Turns a ball screw's thrust into the lift of a camera slide. The datum is on the upright screw's axis, level with the guide block's middle, at mid travel.

- Guide block, 14 mm behind the axis: 32 mm wide, M3 on a 25 mm square, with one side as its reference edge.
- Ball nut, on an 8 mm screw that runs on below it: body 14 x 12 mm; flange 27 mm, 18 across flats, 4 thick; M3 at ±10.5 mm.
- Slide, 16 mm in front: M4 at ±21 across and ±22 up; 4 mm dowels at ±21, level with the datum.
- Sensor flag, on a face 28 mm to the left: two M3, 8 behind and 4 in front of the axis.
- Travel ±15 mm. It ends on a lug 53 mm above the datum and a pin 46 mm below. The nut mustn't be hit.
- Optics up to 10 kg; peak thrust 400 N.
- 96 a year.

The stops settle the height: 53 − 15 = 38 mm up and 46 − 15 = 31 mm down, so 69 mm in all. With 56 mm of width and 30 mm of depth it is a solid block, milled from 6061 bar.

The nut's flange sits in an 8 mm deep pocket, which also takes the 3 mm heads of its screws, with 1 mm to spare. The rim round it therefore meets the lug, and the nut and its screws are spared.

A 5 mm lip reaches past one side of the guide block and bears on its reference edge, which squares the carrier before its four long M3 screws are tightened. The nut's seat is bored with the block stood up, after the guide face and lip are cut.

In front, four M4 threads hold the slide and two reamed 4 mm holes take the dowels that locate it.

CAD program (build123d, mm):

```python
"""Nut carrier. The brief's datum lies at (0, 80, 128). Its front is +y, here named LEFT, and its left is -x, here named FRONT."""

from collections import namedtuple
from functools import cache
from build123d import *

UP = (0, 0, 1)
FRONT = (-1, 0, 0)
LEFT = (0, 1, 0)
SIDES = (-1, 1)
HANGING = (Align.CENTER, Align.CENTER, Align.MAX)
LEAD_IN = 0.5
Thread = namedtuple("Thread", "pitch clear head sink key")  # ISO 261 coarse, ISO 273 medium (M24: coarse), ISO 4762 head
M = {2.5: Thread(0.45, 2.9, 4.5, 5, 2), 3: Thread(0.5, 3.4, 5.5, 6.5, 2.5), 4: Thread(0.7, 4.5, 7, 8, 3),
     5: Thread(0.8, 5.5, 8.5, 10, 4), 6: Thread(1, 6.6, 10, 11, 5), 8: Thread(1.25, 9, 13, 15, 6),
     10: Thread(1.5, 11, 16, 18, 8), 12: Thread(1.75, 13.5, 18, 20, 10), 16: Thread(2, 17.5, 24, 30, 14),
     24: Thread(3, 28, 36, 40, 19)}
Guide = namedtuple("Guide", "w h pitch screw sunk block_w block_h block_l holes tap tap_depth gap")
GUIDE_MINI = Guide(15, 10, 40, 3, 4.5, 32, 16, 58, 25, 3, 4, 4)
SPINE = 50
LUG_Z = 181
SPINDLE_Y = 80
BODY_DOWEL_DEPTH = 6.5
FOCUS_Z = 128
FOCUS_TRAVEL = 15
CARRIER_W, CARRIER_T, CARRIER_FOOT, CARRIER_LIP, CARRIER_SUNK = 56, 30, 97, 5, 3.5
SPINDLE_D = 8
NUT_D = 14
NUT_L = 12
NUT_HOLES = 10.5
NUT_POCKET, NUT_POCKET_R, NUT_SUNK = (30, 24), 4, 8
SLIDE_DOWELS = [(s * 21, FOCUS_Z) for s in SIDES]
SLIDE_SCREWS = [(x, z + s * 22) for x, z in SLIDE_DOWELS for s in SIDES]
FLAG_SCREWS = (72, 84)


def aim(point, way):
    """The place whose z axis leaves the point along way."""
    return Location(Plane(origin=point, z_dir=way))


def bore(points, way, d, depth):
    """Round holes from a face that looks along way."""
    with Locations(*[aim(p, way) for p in points]):
        Cylinder(d / 2, depth, align=HANGING, mode=Mode.SUBTRACT)


def seat(points, way, d, depth):
    """Holes of H7, with a lead-in."""
    bore(points, way, d, depth)
    with Locations(*[aim(p, way) for p in points]):
        Cone(d / 2, d / 2 + LEAD_IN, LEAD_IN, align=HANGING, mode=Mode.SUBTRACT)


def tap(points, way, d, depth):
    """Blind tapped holes, drilled three pitches deeper than the thread."""
    bore(points, way, d, depth)
    bore(points, way, tap_drill(d), depth + 3 * M[d].pitch)


def tap_drill(d):
    return round(d - M[d].pitch + 0.001, 1 if d > 3 else 2)


def clear(points, way, d, depth, sunk=0):
    """Clearance holes for screws of size d, counterbored if sunk."""
    bore(points, way, M[d].clear, depth)
    if sunk:
        bore(points, way, M[d].sink, sunk)


def square(x, y, half_x, half_y):
    return [(x + s * half_x, y + t * half_y) for s in SIDES for t in SIDES]


def block_holes(guide, centres):
    return [p for x, y in centres for p in square(x, y, guide.holes / 2, guide.holes / 2)]


CARRIER_Y, CARRIER_TOP = SPINE + GUIDE_MINI.block_h, LUG_Z - FOCUS_TRAVEL
CARRIER_FACE, NUT_Z = CARRIER_Y + CARRIER_T, CARRIER_TOP - NUT_SUNK
CARRIER_SCREWS = block_holes(GUIDE_MINI, [(0, FOCUS_Z)])


@cache
def make_nut_carrier():
    """A lip squares it on the guide block's reference edge; its rim is the upper stop."""
    tall = CARRIER_TOP - CARRIER_FOOT
    with BuildPart() as carrier:
        with Locations((CARRIER_W / 2, CARRIER_Y, CARRIER_FOOT)):
            Box(CARRIER_W, CARRIER_T, tall, align=(Align.MAX, Align.MIN, Align.MIN))
            Box((CARRIER_W - GUIDE_MINI.block_w) / 2, CARRIER_LIP, tall, align=(Align.MAX, Align.MAX, Align.MIN))
        with BuildSketch(Plane.XY.offset(NUT_Z)):
            with Locations((0, SPINDLE_Y)):
                RectangleRounded(*NUT_POCKET, NUT_POCKET_R)
        extrude(amount=NUT_SUNK, mode=Mode.SUBTRACT)
        seat([(0, SPINDLE_Y, NUT_Z)], UP, NUT_D, NUT_L + 1)
        bore([(0, SPINDLE_Y, NUT_Z)], UP, SPINDLE_D + 1, tall)
        tap([(s * NUT_HOLES, SPINDLE_Y, NUT_Z) for s in SIDES], UP, 3, 8)
        clear([(x, CARRIER_FACE, z) for x, z in CARRIER_SCREWS], LEFT, 3, CARRIER_T, CARRIER_SUNK)
        tap([(x, CARRIER_FACE, z) for x, z in SLIDE_SCREWS], LEFT, 4, 12)
        seat([(x, CARRIER_FACE, z) for x, z in SLIDE_DOWELS], LEFT, 4, BODY_DOWEL_DEPTH)
        tap([(-CARRIER_W / 2, y, FOCUS_Z) for y in FLAG_SCREWS], FRONT, 3, 7)
    return carrier.part


result = make_nut_carrier()
```
